Two of a quadcopter's four rotors turn clockwise, seen from above, and need this propeller: 200,000 a year. Each must lift 0.33 N to hover and 0.52 N at 5,500 rpm, for no more than 6.8 mN·m. It sits on a driven stem, with z = 0 at the collar that carries its foot. The stem is 11.7 mm high and tapers from 3.4 to 3.2 mm; its top 5.5 mm has two flats 2.8 to 2.7 mm apart, and its end takes a 1.4 × 5 mm tapping screw. The neighbouring rotor's axis is 148.5 mm away. A motor hood 13 mm from the axis rises to z 5.3. Beginners will fly it into furniture.

Lift for little torque wants a large disc, so the radius is 64.5 mm, which leaves 19.5 mm to an equal neighbour. Two blades make a simple mould. Polypropylene bends when it hits furniture and springs back.

The blade is a cambered sheet. It is widest 21 mm out, where it stands at about 22°, and flattens to about 14° at the tip, where the air meets it faster. Thickness falls from 1.5 mm near the hub to 0.9 mm towards the tip. At 5,500 rpm each blade of about 0.7 g pulls with some 7 N, only 0.5 MPa at its root. A small gusset ties each blade to the hub.

The lowest trailing corner is nearly 3 mm higher than the hood's top. The bore follows the stem's taper and flats with 0.04 mm to spare at each flat, and the screw's head sinks into a 3.2 mm well. The twisted blades still open along the axis, without slides.

The model, in CadQuery:

```python
"""Propeller B. Heights count from 8.3 mm below the collar, so its foot lies at z = 8.3."""

import math
import cadquery as cq

RIB = 0.9
DRAFT = 0.6
SMALL_CLEAR = 1.6
SLEEVE_TOP = 20
SLEEVE_D = 3.4
SLEEVE_FLAT = 1.35
FLAT_FROM = 14.5
PROP_R, PROP_FOOT, PROP_TOP, PROP_POST_D, PROP_SEAT, PROP_WELL = 64.5, 8.3, 26, 5.3, 21.8, 3.2
BLADE = [(0, 6, 25, -6, 25, 0, 1.7),
         (5, 6, 25.3, -8, 21.8, 0.9, 1.5),
         (11, 5.7, 25.5, -12, 18.9, 1.3, 1.3),
         (21, 5.2, 25.4, -15.6, 16.8, 1.3, 1.15),
         (35, 4.5, 25.2, -12.3, 18.7, 1, 1),
         (50, 3.8, 24.9, -8.4, 20.8, 0.6, 0.9),
         (66, 3.1, 24.6, -4.3, 22.8, 0.3, 0.85)]
BLADE_EDGE = 0.6
BLADE_PLAN = [(0, 3.4, 0), (3.8, 5.9, 1), (PROP_R - 1.5, 3, 2.5), (PROP_R, -4.4, 4), (21, -15.6, 1.2), (0, -3.4, 0)]
GUSSET_ANGLE, GUSSET_REACH, GUSSET_FOOT = 48, 6.4, 18.6


def slope(degrees):
    return math.tan(math.radians(degrees))


def blend(rows, x):
    """The row at x, on curves through the given rows that never overshoot them."""
    k = min(max(sum(r[0] <= x for r in rows) - 1, 0), len(rows) - 2)
    step = rows[k + 1][0] - rows[k][0]
    t, out = min(max((x - rows[k][0]) / step, 0), 1), []
    for i in range(1, len(rows[0])):
        rate = lambda j: (rows[j + 1][i] - rows[j][i]) / (rows[j + 1][0] - rows[j][0])
        mean = lambda p, q: 2 * p * q / (p + q) if p * q > 0 else 0
        p, q = mean(rate(max(k - 1, 0)), rate(k)), mean(rate(k), rate(min(k + 1, len(rows) - 2)))
        out.append((1 + 2 * t) * (1 - t) ** 2 * rows[k][i] + t * (1 - t) ** 2 * step * p + t * t * (3 - 2 * t) * rows[k + 1][i] + t * t * (t - 1) * step * q)
    return out


def post(d, root, tip, draft=DRAFT):
    """An upright boss or core pin: d across at its tip, wider toward its root by the draft."""
    h, plane = abs(tip - root), cq.Plane((0, 0, root), (0.6, 0.8, 0), (0, 0, tip - root))
    solid = cq.Solid.makeCone(d / 2 + h * slope(draft), d / 2, h) if draft else cq.Solid.makeCylinder(d / 2, h)
    return cq.Workplane(obj=solid.moved(cq.Location(plane)))


def hole(d, z0, z1):
    return post(d, z0, z1, draft=0)


def rib(x0, x1, y0, y1, root, tip, draft=0.5):
    """An upright rib or pad: that size at its tip, wider toward its root by the draft."""
    outline = lambda z, e: cq.Wire.makePolygon(
        [cq.Vector(x0 - e, y0 - e, z), cq.Vector(x1 + e, y0 - e, z), cq.Vector(x1 + e, y1 + e, z), cq.Vector(x0 - e, y1 + e, z)], close=True)
    return cq.Workplane(obj=cq.Solid.makeLoft([outline(root, abs(tip - root) * slope(draft)), outline(tip, 0)], True))


def rounded_outline(corners):
    """A sketch through (x, y, radius) corners."""
    points = [c[:2] for c in corners]
    s = cq.Sketch().polygon(points + points[:1])
    for x, y, r in corners:
        if r:
            s = s.reset().vertices(cq.selectors.NearestToPointSelector((x, y, 0))).fillet(r)
    return s.reset()


def blade_line(x):
    """Points (y, z, thickness) along the camber line of a blade at radius x, from behind its trailing edge to before its leading edge."""
    y0, z0, y1, z1, camber, thick = blend(BLADE, x)
    at = lambda t: (y1 + (y0 - y1) * t, z1 + (z0 - z1) * t + 4 * camber * t * (1 - t), BLADE_EDGE + (thick - BLADE_EDGE) * 4 * t ** 1.4 * (1 - t ** 1.4) if 0 < t < 1 else BLADE_EDGE)
    return [at(-0.07 + 1.14 * k / 8) for k in range(9)]


BLADE_STATIONS = [3 * k for k in range(23)]


def propeller():
    """Turns anticlockwise, seen from above. A twisted, cambered sheet, trimmed to the blade's plan."""
    def section(x):
        upper, lower = ([cq.Vector(x, y, z + way * t / 2) for y, z, t in blade_line(x)] for way in (1, -1))
        curve = lambda points: cq.Edge.makeSpline(points, parameters=list(range(9)))
        return cq.Wire.assembleEdges([curve(upper), cq.Edge.makeLine(upper[-1], lower[-1]), curve(lower[::-1]), cq.Edge.makeLine(lower[0], upper[0])])

    gusset = (
        cq.Workplane("XZ")
        .polyline([(2, GUSSET_FOOT), (PROP_POST_D / 2 - 0.1, GUSSET_FOOT), (GUSSET_REACH, PROP_TOP - 1.2), (GUSSET_REACH, PROP_TOP - 0.75), (2, PROP_TOP - 1)])
        .close()
        .extrude(RIB / 2, both=True)
        .rotate((0, 0, 0), (0, 0, 1), GUSSET_ANGLE)
    )
    blade = (
        cq.Workplane(obj=cq.Solid.makeLoft([section(x) for x in BLADE_STATIONS]))
        .intersect(cq.Workplane("XY").placeSketch(rounded_outline(BLADE_PLAN)).extrude(PROP_TOP + 5))
        .union(gusset)
    )

    # seat with two flats
    flat = rib(SLEEVE_FLAT + 0.09, 3, -3, 3, SLEEVE_TOP + 0.2, FLAT_FROM + 0.2)
    seat = (
        post(SLEEVE_D - 0.14, PROP_FOOT, SLEEVE_TOP + 0.1, draft=0.5)
        .cut(flat)
        .cut(flat.rotate((0, 0, 0), (0, 0, 1), 180))
        .union(post(SLEEVE_D, PROP_FOOT, PROP_FOOT + 0.3, draft=45))
    )

    return (
        post(PROP_POST_D, PROP_TOP - 1.2, PROP_FOOT, draft=0.5)
        .union(post(PROP_POST_D - 0.4, PROP_TOP - 1.2, PROP_TOP, draft=22))
        .union(blade)
        .union(blade.rotate((0, 0, 0), (0, 0, 1), 180))
        .cut(seat)
        .cut(hole(SMALL_CLEAR, SLEEVE_TOP, PROP_TOP))
        .cut(post(PROP_WELL, PROP_TOP + 1, PROP_SEAT))
    )


result = propeller().mirror("XZ")
```
